Eleven cables and hoses, 76 mm across as a ring, rise through the middle of a robot's greased waist gearing. Please design the tube that keeps grease and cables apart. It turns with the turntable.

Measure from the turntable's downward shoulder:
- The turntable has a 100 mm bore, which runs 19 mm up from the shoulder to a flat face. The tube hangs from here. Above that face it may stand up 15 mm. The shoulder is the end of a recess, 114 mm across and 3 mm deep.
- A thin ball bearing, 100 mm bore and 13 wide, has its upper face 18 mm below. It is put on from the lower end; its inner ring must stay free to slide.
- Gears turn round the tube in a 104 mm bore, from 44 to 166 mm below.
- A fixed shaft seal for a 95 mm shaft lies 266 to 278 mm below.

The load is light, but the tube must never drop. A rubber grommet will close its upper mouth. Quantity: 150 a year.

The tube has to pass a bearing over its whole length and still seat it, so its outside grows in steps from the bottom up.

It is turned from C45 tube, 316 mm long with an 88 mm bore, which leaves 6 mm round the cables. The lowest part is 95 mm for the seal's lip. Then comes a shank of 98 mm, which the bearing passes without touching and which clears the gears by 3 mm. Only the last 14 mm below the collar are a seat, at 99.98 mm, so the inner ring slides.

The lower face of an 18 mm collar, 110 mm across, stops the bearing; its upper face meets the turntable's shoulder. Above it the tube is pressed into the turntable with 0.06 mm of interference. A groove for a 100 mm circlip lies at the bore's upper face, so the tube still hangs if the press fit lets go. Both mouths of the bore are chamfered to spare the cables.

The part in CadQuery (millimetres):

```python
"""Cable sleeve. z points up; the turntable's shoulder lies at z = 530."""

import math
import cadquery as cq

SLIDE_PLAY = 0.02  # of a ball bearing's inner ring that must slide on its seat (g5)
SLEEVE = (100, 88, 110)  # outside, bore, collar
SLEEVE_LEVELS = (244, 512, 530, 560)  # lower end, collar from and to, upper end
SLEEVE_LAND, SLEEVE_SHANK = (95, 272), (98, 496)  # d and upper end: the wheel bearing passes over both without touching
SLEEVE_SEAT_TOP = 549
CIRCLIP = (96.5, 3, 3.15)  # DIN 471, 100: groove, thickness, width of the groove
CABLE_SLEEVE = [(SLEEVE[1] / 2, SLEEVE_LEVELS[0], 1.5), (SLEEVE_LAND[0] / 2, SLEEVE_LEVELS[0], 1.5), (SLEEVE_LAND[0] / 2, SLEEVE_LAND[1]), (SLEEVE_SHANK[0] / 2, SLEEVE_LAND[1] + 3), (SLEEVE_SHANK[0] / 2, SLEEVE_SHANK[1]),
                ((SLEEVE[0] - SLIDE_PLAY) / 2, SLEEVE_SHANK[1] + 2), ((SLEEVE[0] - SLIDE_PLAY) / 2, SLEEVE_LEVELS[1]), (SLEEVE[2] / 2, SLEEVE_LEVELS[1], 0.5), (SLEEVE[2] / 2, SLEEVE_LEVELS[2], 0.5),
                (SLEEVE[0] / 2 + 0.03, SLEEVE_LEVELS[2]), (SLEEVE[0] / 2 + 0.03, SLEEVE_LEVELS[3], 1), (SLEEVE[1] / 2, SLEEVE_LEVELS[3], 2)]
CIRCLIP_GROOVE = (CIRCLIP[0] / 2, SLEEVE_SEAT_TOP, SLEEVE_SEAT_TOP + CIRCLIP[2])  # radius, from, to


def turned(profile):
    """A solid of revolution about z from corners (r, z) or (r, z, chamfer)."""
    return cq.Workplane("XZ").polyline(chamfered(profile)).close().revolve(360, (0, 0), (0, 1))


def chamfered(profile):
    points = []
    for k, (r, z, *size) in enumerate(profile):
        if not size:
            points.append((r, z))
            continue
        for other in (profile[k - 1], profile[(k + 1) % len(profile)]):
            far = math.hypot(other[0] - r, other[1] - z)
            points.append((r + (other[0] - r) * size[0] / far, z + (other[1] - z) * size[0] / far))
    return points


def washer(bore, outside, low, high):
    return cq.Workplane("XY", origin=(0, 0, low)).circle(outside / 2).circle(bore / 2).extrude(high - low)


sleeve = turned(CABLE_SLEEVE).cut(washer(2 * CIRCLIP_GROOVE[0], SLEEVE[2], *CIRCLIP_GROOVE[1:]))

result = sleeve
```
